- Drives the input shaft of an 80:1 reducer that rolls a robot's forearm.
- The motor gives 0.32 N m, runs to 6,500 rpm and has a 16-tooth HTD 5M pulley.
- The forearm needs 300 degrees a second and 25 N m, of which 14 hold its load and the rest speed it up. Allow 0.72 for losses.
- Shaft: 25 mm, hollow, with a flat 0.5 mm deep along its last 14 mm.
- Belt: 9 mm wide. Measured inward from the shaft's end, it lies from 0.75 to 9.75 mm. The motor pulley guides its edge on the shaft-end side; this part must guide the other edge.
- A fixed plate stands 16 mm from the shaft's end. On it, screw heads form a ring of 49.5 mm inside diameter.
- Closed housing, no oil. 300 a year.

Torque sets the smallest wheel: 0.32 × 80 × 0.72 = 18.4 N m per unit of belt ratio, so 25 N m needs at least 22 teeth. Speed sets the largest, 26 teeth. With 24 the ratio is 1.5, which gives 27.6 N m and 325 degrees a second.

The belt pulls only some 25 N at rated torque, so 6061-T6 serves and keeps the fast shaft's inertia low. The blank is turned from bar and the grooves are milled, with lips rounded to 0.5 mm to spare the belt.

A rim 1.7 mm thick and 42 mm across guides the inner edge, 0.55 mm clear of the belt. It ends 4 mm from the plate and is smaller than the ring of screw heads, so it clears them. The whole wheel is 12 mm long. Under the grooves 3.9 mm of metal remains round the 25 mm bore, enough for a short M4 set screw that bears on the shaft's flat.

The part in CadQuery (millimetres):

```python
"""J4 pulley. z = 0 is the rim's face toward the plate, 12 mm inward from the shaft's end; z points to that end."""

import math
import cadquery as cq

J4_SHAFT = 25
BELT_PITCH = 5
BELT_LINE = 0.57
TOOTH_R = 1.6
TOOTH_H = 2.1
TOOTH_LIP = 0.5  # the tip radius of an ISO 13050 H5M groove
LARGE_TEETH = 24
PULLEY_L = 12
PULLEY_RIM = 1.7


def polar(r, angle):
    return r * math.cos(math.radians(angle)), r * math.sin(math.radians(angle))


def pulley_r(teeth):
    return teeth * BELT_PITCH / math.pi / 2 - BELT_LINE


def pulley_profile(teeth, bore):
    r = pulley_r(teeth)
    return [(bore / 2 + 0.3, 0), (r + 2.5, 0), (r + 2.5, PULLEY_RIM), (r, PULLEY_RIM), (r, PULLEY_L), (bore / 2 + 0.3, PULLEY_L),
            (bore / 2, PULLEY_L - 0.3), (bore / 2, 0.3)]


def pulley_screw(teeth, bore):
    r = pulley_r(teeth)
    return cq.Workplane("YZ", origin=(r, 0, (PULLEY_L + PULLEY_RIM) / 2)).circle(4 / 2).extrude(-(r - bore / 2 + 1))


def groove_centres(teeth):
    """The centres of the round floor of the groove on +x, and of its lip toward +y."""
    floor, lip = pulley_r(teeth) - TOOTH_H + TOOTH_R, pulley_r(teeth) - TOOTH_LIP
    angle = math.acos((floor ** 2 + lip ** 2 - (TOOTH_R + TOOTH_LIP) ** 2) / (2 * floor * lip))
    return cq.Vector(floor, 0), cq.Vector(*polar(lip, math.degrees(angle)))


def pulley_groove(teeth):
    floor, lip = groove_centres(teeth)
    flank, land = floor + (lip - floor).normalized() * TOOTH_R, lip.normalized() * pulley_r(teeth)
    middle = lip + ((land + flank) * 0.5 - lip).normalized() * TOOTH_LIP
    return (
        cq.Workplane("XY", origin=(0, 0, PULLEY_RIM))
        .moveTo(pulley_r(teeth) + 1, 0)
        .lineTo(land.x, land.y)
        .threePointArc((middle.x, middle.y), (flank.x, flank.y))
        .threePointArc((floor.x - TOOTH_R, 0), (flank.x, -flank.y))
        .threePointArc((middle.x, -middle.y), (land.x, -land.y))
        .close()
        .extrude(PULLEY_L)
    )


teeth = LARGE_TEETH
bore = J4_SHAFT

groove = pulley_groove(teeth).val()
grooves = cq.Workplane("XY").polarArray(0, 0, 360, teeth).eachpoint(lambda place: groove.moved(place))

wheel = (
    cq.Workplane("XZ")
    .polyline(pulley_profile(teeth, bore))
    .close()
    .revolve(360, (0, 0, 0), (0, 1, 0))
    .cut(grooves)
    .cut(pulley_screw(teeth, bore))
)

result = wheel
```
